This jaw carries one finger of an air gripper and slides 3 mm outward from closed. We need 9,000 a year. Measure radii from the gripper's axis and heights Z from its rear face, jaw closed. Sizes hold before coating; jaw, slot and hooks are all coated.

- Guide: greased, hard-anodised aluminium T-slot, 12 mm wide from Z 25.2 to 30, then a 6.5 mm neck up to the front face at Z 34. It ends at radius 21.
- Drive: two cam hooks, sloping inward toward the front at 40° to the axis. Their faces lie 6.24 and 8.86 mm square from the axis point at Z 23.4, with 3.8 mm between the hooks. Behind them is a pocket 6.8 mm wide, its floor at 3.7 mm.
- Cover: underside at Z 33, with a 7 mm notch from radius 5.5 outward.
- Finger: two M3 screws 9 mm apart along the travel, 2 mm key across the middle.

The cam pushes with up to 98 N along Z. The finger sees about 65 N at Z 54.

Fingers get changed often and the flanks slide all day, so I use C45, milled from flat bar, induction hardened and ground where it slides. The pad stays soft, so the key slot, broached first, keeps its size in hardening.

The foot is 11.4 mm wide and 4.72 mm high, and the neck 6.42 mm wide. That leaves 0.08 mm at the neck and under the slot's roof before coating, and 0.045 mm once the ground jaw and the slot are coated. Small 45° reliefs in the corners let the grinding wheel run out.

Each flank has a sloping groove 2.7 mm wide for its hook, 0.08 mm more than the hook; the coats leave 0.05 mm of that. Between the grooves stands a 3.5 mm web, which passes the 3.8 mm gap. Ramps at the groove mouths help the hooks in.

The pad stands at Z 36.5, so the finger clears the front face by 2.5 mm. Inboard of radius 6.4 the jaw steps down to Z 32.6 and passes 0.4 mm under the cover.

CAD program (CadQuery, mm):

```python
"""Jaw. X runs outward from the gripper's axis and Z from its rear face, with the jaw closed."""

import math
import cadquery as cq

M3 = (3, 0.5)
DRILL_POINT = 140
COUNTERSINK = 0.3  # at the mouths of holes
BREAK = 0.2  # edges that a hand meets
LEAD_ANGLE = 30  # of ramps, to the way that a piece enters
GUIDE_PLAY = 0.08
WEDGE_ANGLE = 40  # from the axis
WEDGE_SIN, WEDGE_COS = math.sin(math.radians(WEDGE_ANGLE)), math.cos(math.radians(WEDGE_ANGLE))
PARTITION_Z = 23.4
SLOT_FLOOR_Z = 25.2
SLOT_ROOF_Z = 30
NECK_W = 6.5
JAW_TOP_Z, PAD_INNER_R, PAD_OUTER_R = 36.5, 6.4, 22.8
PAD_MIDDLE_R = (PAD_INNER_R + PAD_OUTER_R) / 2
FOOT_W, JAW_CHAMFER = 11.4, 0.4
RELIEF_W, RELIEF_DEPTH = 0.8, 0.1  # grinding relief at 45 degrees, past the corner of neck and foot
FINGER_PITCH = 9  # two M3 for the finger
FINGER_THREAD_DEPTH, FINGER_DRILL_DEPTH = 6, 7
KEY_W, KEY_DEPTH, KEY_PLAY = 2, 2, 0.022  # the slot that locates the finger is broached so much over, to be 2 H9 once coated
KEY_SLOT_W = KEY_W + KEY_PLAY
NOSE_R, NOSE_TOP_Z, WEB_W = 2.5, 32.6, 3.5
RAMP_L = 1.2  # lead-ins at the tip of the foot and at the mouth of each groove
JAW_W, JAW_BOTTOM_Z, FOOT_TOP_Z = NECK_W - GUIDE_PLAY, SLOT_FLOOR_Z, SLOT_ROOF_Z - GUIDE_PLAY
WEDGE_FLOOR, HOOK_INNER, HOOK_OUTER = 3.7, 6.2, 8.9
WEDGE_GAP = 0.3  # at the faces that carry nothing


def polar(radius, angle):
    return radius * math.cos(math.radians(angle)), radius * math.sin(math.radians(angle))


def tap_drill(thread):
    return thread[0] - thread[1]


def point_length(d):
    return d / 2 / math.tan(math.radians(DRILL_POINT / 2))


def wedge_r(face, z):
    """Radius of a wedge face at height z, with the jaws closed."""
    return (face - (z - PARTITION_Z) * WEDGE_SIN) / WEDGE_COS


def wedge_band(inner, outer, z0, z1):
    """Corners (radius, height) of the strip between two wedge faces."""
    return [(wedge_r(inner, z0), z0), (wedge_r(outer, z0), z0), (wedge_r(outer, z1), z1), (wedge_r(inner, z1), z1)]


def ramp(z, slope):
    """Corners (radius, height) of what is cut from a jaw where its outer wedge face meets the level z; the ramp runs from the first to the last."""
    tip = wedge_r(HOOK_OUTER, z)
    run, fall = polar(RAMP_L, slope)
    return [(tip + RAMP_L, z), (tip, z), (tip + RAMP_L - run, z - fall)]


def turned(*points):
    """A solid of revolution about Z from (radius, height) points."""
    return cq.Workplane("XZ").polyline(points).close().revolve(360, (0, 0, 0), (0, 1, 0))


def tapped_hole(thread, thread_depth, drill_depth, mouth=COUNTERSINK):
    """What countersink, drill and tap take out below z = 0."""
    major, core = thread[0] / 2, tap_drill(thread) / 2
    return turned((0, 0), (major + mouth, 0), (major, -mouth), (major, -thread_depth), (core, -thread_depth), (core, -drill_depth), (0, -drill_depth - point_length(2 * core)))


neck, foot, c = JAW_W / 2, FOOT_W / 2, JAW_CHAMFER
half = [(foot - c, JAW_BOTTOM_Z), (foot, JAW_BOTTOM_Z + c), (foot, FOOT_TOP_Z - c), (foot - c, FOOT_TOP_Z), (neck, FOOT_TOP_Z), (neck, JAW_TOP_Z - c), (neck - c, JAW_TOP_Z)]
finger_thread = tapped_hole(M3, FINGER_THREAD_DEPTH, FINGER_DRILL_DEPTH, JAW_CHAMFER)

# T section with its grinding reliefs
jaw = (
    cq.Workplane("YZ", origin=(NOSE_R, 0, 0))
    .polyline(half + [(-y, z) for y, z in half[::-1]])
    .close()
    .extrude(PAD_OUTER_R - NOSE_R)
)
for side in (-1, 1):
    relief = (
        cq.Workplane("YZ", origin=(NOSE_R, side * neck, FOOT_TOP_Z))
        .transformed(rotate=(0, 0, 90 - side * 45))
        .center(RELIEF_W / 2 - RELIEF_DEPTH, 0)
        .rect(RELIEF_W, RELIEF_W)
        .extrude(PAD_OUTER_R - NOSE_R)
    )
    jaw = jaw.cut(relief)

# Step under the centre plate, finger slot, and the nose's bevel
step = (
    cq.Workplane("XZ")
    .moveTo(0, NOSE_TOP_Z)
    .rect(PAD_INNER_R, JAW_TOP_Z - NOSE_TOP_Z, centered=False)
    .extrude(foot, both=True)
)
slot = cq.Workplane("XZ").moveTo(PAD_MIDDLE_R, JAW_TOP_Z).rect(KEY_SLOT_W, 2 * KEY_DEPTH).extrude(foot, both=True)
bevel = (
    cq.Workplane("XZ")
    .polyline(wedge_band(0, WEDGE_FLOOR + WEDGE_GAP, JAW_BOTTOM_Z, NOSE_TOP_Z))
    .close()
    .extrude(foot, both=True)
)
jaw = jaw.cut(step).cut(slot).cut(bevel)
jaw = jaw.edges("|Y").edges(">Z").edges("<X or >X").chamfer(BREAK)

# Each flank: the foot is cut back, and a sloping groove takes the cam's hook; a ramp leads each of them in
for side in (-1, 1):
    for inner, flank, lead_in in ((0, neck, ramp(FOOT_TOP_Z, LEAD_ANGLE)), (HOOK_INNER, WEB_W / 2, ramp(NOSE_TOP_Z, 90 - LEAD_ANGLE))):
        for corners in (wedge_band(inner, HOOK_OUTER, JAW_BOTTOM_Z, NOSE_TOP_Z), lead_in):
            jaw = jaw.cut(cq.Workplane("XZ").workplane(offset=side * flank).polyline(corners).close().extrude(side * foot))

for side in (-1, 1):
    jaw = jaw.cut(finger_thread.translate((PAD_MIDDLE_R + side * FINGER_PITCH / 2, 0, JAW_TOP_Z)))

result = jaw
```
